- The underside of a drone's left wing. It gives the air its shape and closes the wing.
- Datum: chord plane; x outboard from the aircraft's centre, y forward.
- Leading and trailing edge: y 206 and -157 at x 420; y -64 and -240 at x 1240, where a tip piece follows. Inboard it fairs into the pod's flank, which leans in 22 degrees in mid-chord and up to 27 toward the edges, near x 295 in mid-chord, 240 at the leading edge and 265 at the trailing edge.
- It is glued to the upper skin, across a 0.18 mm seam at the chord plane, to ribs, to a leading-edge strip, to two spar caps, to the spar that carries the elevon, to the tip piece and, outboard of x 422, to a foam core with openings up to 18 mm wide.
- An elevon turns about a line from (760, -119) to (1240, -194).
- Two servos are reached from below, at (833, -15) and (993, -61), through 68 x 54 mm.
- About 17 mm ahead of the hinge line, measured along it from its inner end: three screws with 4.2 mm heads at 30, 260 and 440 mm, and three 6.4 mm posts, which carry a drag rudder under the elevon, at 105, 290 and 462 mm.
- Sun, rain, 27.5 m/s. 60 a year.

ASA stands sun and rain, and a sheet of it can be formed over a cheap tool, which suits 60 a year. The skin ends at the chord plane, so it is an open, shallow shell that lifts off the tool.

**Thickness:** 0.7 mm. The skin covers about 0.25 m2, so each extra 0.1 mm would cost some 26 g. Outboard of x 422 it can be this thin because the core backs it: across an 18 mm opening it buckles at about 3.6 x 2,300 x (0.7 / 18)² = 12.5 MPa.

Inboard of that it has no such backing. Between the ribs at x 315 and 420 it spans 102 mm, and buckles at about 3.6 x 2,300 x (0.7 / 102)² = 0.39 MPa. ASA that is held at its edges reaches this when it warms by some 2 K, so the skin can ripple there in the sun. From the rib at x 315 in to the root it is bare too, and its end is free: at y 200 this strip is about 37 mm wide, and buckles at about 0.4 x 2,300 x (0.7 / 37)² = 0.33 MPa. Without foam, the skin would have to be 0.7 x 102 / 18 = 4 mm thick between the ribs to match the rest.

So before the wing is made, it needs two more pieces of foam, glued to the skin, and the foam core's designer is asked for them. One fills the 102 mm between these two ribs. The other runs from the rib at x 315 in to 1 mm short of the skin's end, cut parallel to the pod's flank, and its openings stop short of that end. Both leave no more than 18 mm of skin bare between glued places, so that it buckles at 12.5 MPa here too, and both are bored to clear the tube, pin and leads that join wing and pod, with their fittings. The skin needs no change for them: its inner face is smooth there, and it has no openings inboard of x 422.

**Cuts after forming:**

- the root follows the pod's flank with a 0.3 mm gap
- along the elevon, the rear edge stops about 4 mm ahead of the hinge line
- inboard of the elevon, the last 2 to 3 mm of the trailing edge are sanded flat for the seam, down to 0.4 mm thick
- two servo openings, with 5 mm corners, turned square to the hinge
- three 5.5 mm holes for the screws and their driver, and three of 7 mm for the posts

The skin has no ribs or flanges of its own. Everything that stiffens it is glued on from inside.

The model, in build123d:

```python
"""Lower skin left. The right one is built and mirrored: x runs toward the right wing, so this skin lies at negative x."""

from bisect import bisect
from functools import cache
from math import atan2, cos, degrees, hypot, radians, sin, sqrt, tan
from build123d import *

BOND = 0.15
BUTT = 0.18
TAIL_Y = -705
NOSE_SEAM_Y = 690
NOSE_Y = 750
ROOF_Z, ROOF_R = 636, 2250  # the pod's roof is flat across, and an arc from y -440 to 400
BELLY_Z, DEADRISE = 62, 3  # bottom


def roof_arc(y):
    return ROOF_Z - ROOF_R + sqrt(ROOF_R**2 - y**2)


POD_ROWS = [  # y; roof height; half widths at shoulder and chine; chine height; bilge half width and height
    (TAIL_Y, 527, 41, 90, 431, 85, 401),
    (-620, 549, 101, 152, 444, 124, 296),
    (-530, 573, 155, 209, 460, 164, 180),
    (-440, roof_arc(-440), 195, 251, 477, 199, 100),
    (-330, roof_arc(-330), 226, 283, 498, 230, 66),
    (-200, roof_arc(-200), 244, 300, 511, 242, BELLY_Z),
    (0, ROOF_Z, 249, 301, 509, 235, BELLY_Z),
    (200, roof_arc(200), 234, 290, 489, 218, BELLY_Z),
    (400, roof_arc(400), 197, 270, 452, 198, 69),
    (530, 571, 162, 251, 413, 186, 98),
    (620, 539, 132, 231, 376, 178, 139),
    (NOSE_SEAM_Y, 495, 105, 200, 345, 165, 195),
    (730, 443, 84, 155, 329, 137, 252),
    (NOSE_Y, 399, 68, 112, 323, 104, 292),
]
WING_Z, INCIDENCE, WING_WALL, WING_EDGE = 538, 1.5, 0.7, 0.5
PANEL_X, FAIRING_END, TIP_X = 420, 500, 1240
PANEL_LEAD, PANEL_TRAIL = (206, -64), (-157, -240)  # at PANEL_X and TIP_X
CROWN, KEEL = 0.072, 0.048  # height above and below the chord, as shares of it
FAIRING_ROWS = [  # x, leading edge, trailing edge, height above and below the chord
    (205, 392, -430, 76, 27),
    (240, 352, -400, 61, 24),
    (265, 320, -335, 51, 22),
    (290, 288, -244, 42, 21),
    (315, 260, -188, 35, 20),
    (345, 237, -161, 30, 19),
    (380, 220, -154, 27, 18),
]
ROOT_LEAN, ROOT_GAP = 24, 0.3  # the skins' ends are cut parallel to the pod's leaning flank
ELEVON_X = 760
ELEVON_CHORDS = (72, 46)
HINGE_Z, HINGE_CLEAR, NOTCH_R = 0.9, (4.4, 3.4), 2.5
HINGE_LEAF = (6, 2)
HINGE_SCREW_AT = (17.5, -4.5)
HINGE_ACCESS = 5.5
RUDDER_AT = (-1.2, 3)
RUDDER_POST = 7
HINGE_XS = {"elevon": (30, 260, 440), "rudder": (105, 290, 462)}
LINKAGES = {"elevon": (70, 105, 0, 12), "rudder": (235, 86, 7, -22)}  # the servo's place along the hinge, length and slope of the pushrod, lean of arm and horn
SERVO_OPENING = (-14, 9, 68, 54)


def fair(rows):
    """The natural cubic spline through rows, as a function of their first column."""
    at, n = [r[0] for r in rows], len(rows)
    h = [b - a for a, b in zip(at, at[1:])]
    columns = []
    for v in list(zip(*rows))[1:]:
        pivot, load, bend = [1] * n, [0] * n, [0] * n
        for i in range(1, n - 1):
            carry = h[i - 1] / pivot[i - 1] if i > 1 else 0
            pivot[i] = 2 * (h[i - 1] + h[i]) - carry * h[i - 1]
            load[i] = 6 * ((v[i + 1] - v[i]) / h[i] - (v[i] - v[i - 1]) / h[i - 1]) - carry * load[i - 1]
        for i in range(n - 2, 0, -1):
            bend[i] = (load[i] - h[i] * bend[i + 1]) / pivot[i]
        columns.append((v, bend))

    def value(s):
        i = min(max(bisect(at, s) - 1, 0), n - 2)
        a, b = (at[i + 1] - s) / h[i], (s - at[i]) / h[i]
        return [a * v[i] + b * v[i + 1] + ((a**3 - a) * m[i] + (b**3 - b) * m[i + 1]) * h[i] ** 2 / 6 for v, m in columns]

    return value


def steps(a, b, count):
    return [a + (b - a) * k / count for k in range(count + 1)]


def root_of(f, a, b):
    """Where f changes its sign between a and b."""
    rising = f(a) < 0
    for _ in range(26):
        a, b = ((a + b) / 2, b) if (f((a + b) / 2) < 0) == rising else (a, (a + b) / 2)
    return a


def rounded(points, radii):
    """A face through points, with a radius at the corners that radii numbers."""
    points, arcs, ends, edges = [Vector(p) for p in points], {}, [], []
    for i, p in enumerate(points):
        ends.append((p, p))
        if i in radii:
            back, on = (points[i - 1] - p).normalized(), (points[(i + 1) % len(points)] - p).normalized()
            half = radians(back.get_angle(on)) / 2
            ends[i] = (p + back * radii[i] / tan(half), p + on * radii[i] / tan(half))
            arcs[i] = [Edge.make_three_point_arc(ends[i][0], p + (back + on).normalized() * radii[i] * (1 / sin(half) - 1), ends[i][1])]
    for i in range(len(points)):
        edges += [*arcs.get(i, []), Edge.make_line(ends[i][1], ends[(i + 1) % len(points)][0])]
    return Face(Wire(edges))


def face_up(face):
    return face if face.normal_at().Z > 0 else -face


pod_row = fair(POD_ROWS)


def pod_corners(y, top=0.0, belly=0.0):
    """Roof middle, shoulder, chine, bilge and keel at y, that far under the skin above and below the chine."""

    def plain(s):
        roof, shoulder, chine, chine_z, bilge, bilge_z = pod_row(s)
        keel = bilge_z - bilge * tan(radians(DEADRISE)) * hypot(1, pod_row(s + 1)[5] - bilge_z)
        return [Vector(x, y, z) for x, z in ((0, roof), (shoulder, roof), (chine, chine_z), (bilge, bilge_z), (0, keel))]

    here, ahead, sides = plain(y), plain(y + 1), []
    for i, depth in enumerate((top, top, belly, belly)):
        inward = Vector(0, 1, 0).cross(here[i + 1] - here[i]).normalized()
        sides.append([here[k] + inward * depth * hypot(1, inward.dot(ahead[k] - here[k])) for k in (i, i + 1)])
    middle = [Vector(0, y, 0), Vector(0, y, 1)]
    return [a + (b - a) * ((c - a).cross(d - c).Y / (b - a).cross(d - c).Y) for (a, b), (c, d) in zip([middle, *sides], [*sides, middle])]


def flank_x(y, z, depth=0.0):
    """Half width of the pod at y and z, that far under its skin."""
    _, shoulder, chine, bilge, _ = pod_corners(y, depth, depth)
    far = shoulder if z > chine.Z else bilge
    return chine.X + (far.X - chine.X) * (z - chine.Z) / (far.Z - chine.Z)


def along_panel(x, ends):
    return ends[0] + (ends[1] - ends[0]) * (x - PANEL_X) / (TIP_X - PANEL_X)


def chord_row(lead, trail):
    return lead, trail, CROWN * (lead - trail), KEEL * (lead - trail)


def panel_row(x):
    return chord_row(along_panel(x, PANEL_LEAD), along_panel(x, PANEL_TRAIL))


fairing_row = fair([*FAIRING_ROWS, *((x, *panel_row(x)) for x in steps(PANEL_X, FAIRING_END, 2))])
FAIRING_XS = steps(FAIRING_ROWS[0][0], FAIRING_END, 16)


def wing_row(x):
    return fairing_row(x) if x < FAIRING_END else panel_row(x)


def foil(row, u, side):
    """y and z on the upper (1) or lower (-1) side; u runs from 0 at the leading edge to 1. The fuller underside gives reflex."""
    lead, trail, above, below = row
    height, taper = (above, 1.15) if side > 0 else (below, 1.0)
    peak = 0.5 / (0.5 + taper)
    fullness = u * max(1 - u * u, 0) ** taper / (sqrt(peak) * (1 - peak) ** taper)
    return lead - (lead - trail) * u * u, side * (height * fullness + WING_EDGE * u * u)


def wing_point(x, u, side, depth=0.0):
    """A point of the wing at x, that far under its skin."""
    here, before, out = (Vector(x, *foil(wing_row(s), v, side)) for s, v in ((x, u), (x, u - 0.0001), (x + 1, u)))
    inward = Vector(side, 0, 0).cross(here - before).normalized() if u else Vector(0, -1, 0)
    return here + inward * depth * hypot(1, inward.dot(out - here))


def wing_height(x, y, side, depth=0.0):
    return wing_point(x, root_of(lambda u: wing_point(x, u, side, depth).Y - y, 0, 1), side, depth).Z


def foil_edge(points):
    """A spline through points that leaves the leading edge upright."""
    last = (points[-1] - points[-2]) * 1.5 - (points[-2] - points[-3]) * 0.5
    return Edge.make_spline(points, [Vector(0, 0, points[1].Z - points[0].Z), last], parameters=list(range(len(points))), scale=False)


@cache
def wing_edge(x, side, depth=0.0):
    """One side of the airfoil at x. Under the skin it ends where it meets the chord plane."""
    end = root_of(lambda u: wing_point(x, u, side, depth).Z, 0.6, 1) if depth else 1
    points = [wing_point(x, u, side, depth) for u in steps(0, end, 14)]
    return foil_edge([*points[:-1], Vector(x, points[-1].Y, 0 if depth else points[-1].Z)])


def skin_section(x, side):
    outer, inner = wing_edge(x, side), wing_edge(x, side, WING_WALL)
    heel = Vector(x, (outer @ 1).Y, 0)
    return Face(Wire([outer, Edge.make_line(outer @ 1, heel), Edge.make_line(heel, inner @ 1), inner, Edge.make_line(inner @ 0, outer @ 0)]))


@cache
def root_line(side):
    """Where a skin ends on the pod's flank, as seen down that flank."""
    points = []
    for y in steps(-450, 410, 22):
        x = flank_x(y, WING_Z + 25 * (side > 0))
        lead, trail, *_ = wing_row(x)
        heights = (0, wing_height(x, y, side)) if trail < y < lead else (0,)
        contacts = [Vector(flank_x(p.Y, p.Z, -ROOT_GAP), y, z) for z in heights for p in [(WING * Pos(0, y, z)).position]]
        points.append((max(ROOT.to_local_coords(p).X for p in contacts), y))
    return Edge.make_spline([Vector(p) for p in points])


def hinge_y(x):
    return along_panel(x, PANEL_TRAIL) + ELEVON_CHORDS[0] + (ELEVON_CHORDS[1] - ELEVON_CHORDS[0]) * (x - ELEVON_X) / (TIP_X - ELEVON_X)


def elevon_r(x):
    return (wing_height(x, hinge_y(x), 1) - wing_height(x, hinge_y(x), -1)) / 2


def elevon_notch():
    ahead = [(x, hinge_y(x) + clear) for x, clear in zip((ELEVON_X, TIP_X + 10), HINGE_CLEAR)]
    return face_up(rounded([*ahead, (TIP_X + 10, -280), (ELEVON_X, -280)], {0: NOTCH_R}))


def servo_opening(play=0.0):
    x, y, width, depth = SERVO_OPENING
    with BuildSketch(mode=Mode.PRIVATE) as opening:
        with Locations((x, y)):
            RectangleRounded(width - 2 * play, depth - 2 * play, 5 - play)
    return opening.sketch


WING = Pos(0, 0, WING_Z) * Rot(INCIDENCE, 0, 0)
ROOT = Plane.XY.rotated((0, -ROOT_LEAN, 0))
HINGE_SWEEP = degrees(atan2(hinge_y(ELEVON_X) - hinge_y(TIP_X), TIP_X - ELEVON_X))


def hinge_place(side=1):
    """In the wing's frame: x along the elevon's hinge from its inner end."""
    return Pos(side * ELEVON_X, hinge_y(ELEVON_X), HINGE_Z) * Rot(0, 0, -side * HINGE_SWEEP)


def flap_place(flap, side=1):
    """In the wing's frame: x along the hinge of an elevon or a drag rudder. The rudder's follows the elevon's underside."""
    if flap == "elevon":
        return hinge_place(side)
    rise = degrees(atan2(elevon_r(ELEVON_X) - elevon_r(TIP_X), (TIP_X - ELEVON_X) / cos(radians(HINGE_SWEEP))))
    return hinge_place(side) * Pos(0, RUDDER_AT[0], -elevon_r(ELEVON_X) - RUDDER_AT[1]) * Rot(0, -side * rise, 0)


def servo_place(flap, side=1, x=0.0, y=0.0, z=0.0):
    """In the wing's frame: on a servo's shaft, at the inner face of its arm."""
    along, length, slope, _ = LINKAGES[flap]
    return flap_place(flap, side) * Pos(side * (along + x), length * cos(radians(slope)) + y, length * sin(radians(slope)) + z)


def hinge_screw_place(flap, side, x):
    """In the wing's frame, z down: under the spar's boss for an elevon's hinge, or under the fixed leaf of a rudder's."""
    y, z = HINGE_SCREW_AT
    return flap_place(flap, side) * Pos(side * x, y, z if flap == "elevon" else -HINGE_LEAF[1] / 2) * Rot(180, 0, 0)


def skin_holes():
    """Those of the right lower skin, as place and diameter."""
    return [(hinge_screw_place(flap, 1, x), d) for flap, d in (("elevon", HINGE_ACCESS), ("rudder", RUDDER_POST)) for x in HINGE_XS[flap]]


@cache
def wing_skin(side):
    line = root_line(side)
    inboard = [line @ 1, Vector(100, (line @ 1).Y), Vector(100, (line @ 0).Y), line @ 0]
    with BuildPart() as skin:
        loft([skin_section(x, side) for x in FAIRING_XS])
        loft([skin_section(x, side) for x in (FAIRING_END, TIP_X - BOND)], ruled=True)
        split(bisect_by=Plane((0, 0, side * BUTT / 2), z_dir=(0, 0, side)))
        extrude(ROOT * Face(Wire([line, *(Edge.make_line(a, b) for a, b in zip(inboard, inboard[1:]))])), 300, both=True, mode=Mode.SUBTRACT)
        extrude(elevon_notch(), 50, both=True, mode=Mode.SUBTRACT)
        if side < 0:
            for flap in LINKAGES:
                extrude(servo_place(flap) * servo_opening(), 50, both=True, mode=Mode.SUBTRACT)
            for place, d in skin_holes():
                with Locations(place):
                    Cylinder(d / 2, 20, mode=Mode.SUBTRACT)
    return skin.part


part = wing_skin(-1)

with BuildPart() as other:
    add(mirror(part, Plane.YZ, mode=Mode.PRIVATE))

result = other.part
```
